Design the ledge on which one end of a drive module rests inside a tug's welded body. The module hangs from a flat steel bridge, 150 mm wide and 10 mm thick, which is lowered from above and screwed down.

Take the origin on the bulkhead's face, at mid-width, level with the bridge's underside. The bulkhead is 5 mm steel sheet. The bridge has three countersunk holes for M6 × 20 screws, 15 mm from the bulkhead, at -55, 0 and +55 mm across.

Springs and drive pull load each ledge with up to 700 N upward and 270 N lengthwise. There is free room 75 mm to either side, 28 mm out from the bulkhead and 40 mm down. The 28 mm is set by the drive unit under the bridge: it is 336 mm long, and on its way down it passes between the module's two ledges, whose bulkheads stand 392 mm apart. The body distorts by some tenths when it is welded, yet modules must be exchangeable. We need 800 a year.

The load is small: 700 N at 15 mm from the bulkhead is 10.5 N m, about 3 MPa in a bar 140 × 12 mm. What sets the size is the thread. An M6 × 20 screw reaches 10 mm past the bridge, so 12 mm of steel takes all of it.

I use S235 bright flat bar, 25 × 12 mm, sawn to 140 mm. Its drawn face is flat enough to seat the bridge without milling, and the steel welds well. With the holes 15 mm from the bulkhead, a 25 mm bar leaves 7 mm of metal outside each thread. It also leaves the drive unit 3 mm at each end as it passes midway between the ledges, so the bar can't be wider.

The three M6 holes go right through. They are drilled and tapped after welding, through a jig that locates on the whole body, because holes made earlier would move with the weld. The top is masked when the body is coated, so paint doesn't tilt the bridge.

The part in FreeCAD (millimetres):

```python
"""Bridge seat."""

import FreeCAD as App
import Part
from FreeCAD import Vector

SEAT_BAR, SEAT_SCREW_X, SEAT_SCREW_IN = (140, 25, 12), (-55, 0, 55), 15


def bored(places, d, depth):
    return [Part.makeCylinder(d / 2, depth, place - Vector(0, 0, depth)) for place in places]


def above(points, z):
    return [Vector(x, y, z) for x, y in points]


SEAT_HOLES = [(x, SEAT_SCREW_IN) for x in SEAT_SCREW_X]

seat = Part.makeBox(*SEAT_BAR, Vector(-SEAT_BAR[0] / 2, 0, -SEAT_BAR[2]))
seat = seat.cut(bored(above(SEAT_HOLES, 0), 6, SEAT_BAR[2]))

result = seat
Part.show(result)
```
